- Ties the deck of a gripper's case to its roof, at one of the four corners, and holds the edges of two panels.
- Datum: the post's own vertical axis, and the deck's top as z = 0.
- The roof's underside is at z = 200. Deck and roof are each held by one M12 screw on the axis.
- Two panels meet at the corner. Their inner faces lie 20 mm from the axis, on adjacent sides, and each is held by M5 screws at z = 55 and z = 145.
- Load: the gripper hangs from its roof. In a hard stop of 4,500 N, two opposite posts may carry it all, 2,250 N each in tension.
- Panels come off for service, so the M5 threads see repeated use.
- 2,000 a year.

Tension of 2,250 N is little for any post: an M12 screw sees 27 MPa. What counts is that the case stays square and the threads last.

The panels' faces fix two sides at 20 mm from the axis, so 40 mm square bar fits as it is sold. I saw it to 200 mm, and only the saw cuts and the threads need work. A tube would save a few hundred grams but needs welded ends for the M12.

6061 takes threads well if they are long. The M12 holes are tapped 26 mm deep and the M5 holes 12 mm. The M5 holes of both faces lie at the same heights; they stop 4 mm short of the axis, so they don't run into each other.

One drilling jig serves all four corners, because the same post is simply turned. Anodising keeps the bare faces clean.

The model, in FreeCAD:

```python
"""Corner post."""

import FreeCAD as App
import Part
from FreeCAD import Vector

PITCH = {5: 0.8, 12: 1.75}
CASE_HIGH = 200
POST = 40


def drill(shape, spots, normal, d, depth):
    """Cuts like tapped holes into the face that looks along normal."""
    pitch = PITCH[d]
    # Diameter and depth of the drilled hole
    pilot = round(d - pitch + 0.01, 1)
    pilot_depth = depth + 3 * pitch
    into = normal * -1
    for spot in spots:
        shape = shape.cut(Part.makeCylinder(d / 2, depth, spot, into))
        shape = shape.cut(Part.makeCylinder(pilot / 2, pilot_depth - depth, spot + into * depth, into))
        shape = shape.cut(Part.makeCone(pilot / 2, 0, 0.3 * pilot, spot + into * pilot_depth, into))
    return shape


PANEL_ROWS = (55, CASE_HIGH - 55)

post = Part.makeBox(POST, POST, CASE_HIGH, Vector(-POST / 2, -POST / 2, 0))
post = drill(post, [Vector(0, 0, CASE_HIGH)], Vector(0, 0, 1), 12, 26)
post = drill(post, [Vector(0, 0, 0)], Vector(0, 0, -1), 12, 26)
post = drill(post, [Vector(POST / 2, 0, z) for z in PANEL_ROWS], Vector(1, 0, 0), 5, 12)
post = drill(post, [Vector(0, POST / 2, z) for z in PANEL_ROWS], Vector(0, 1, 0), 5, 12)

result = post
Part.show(result)
```
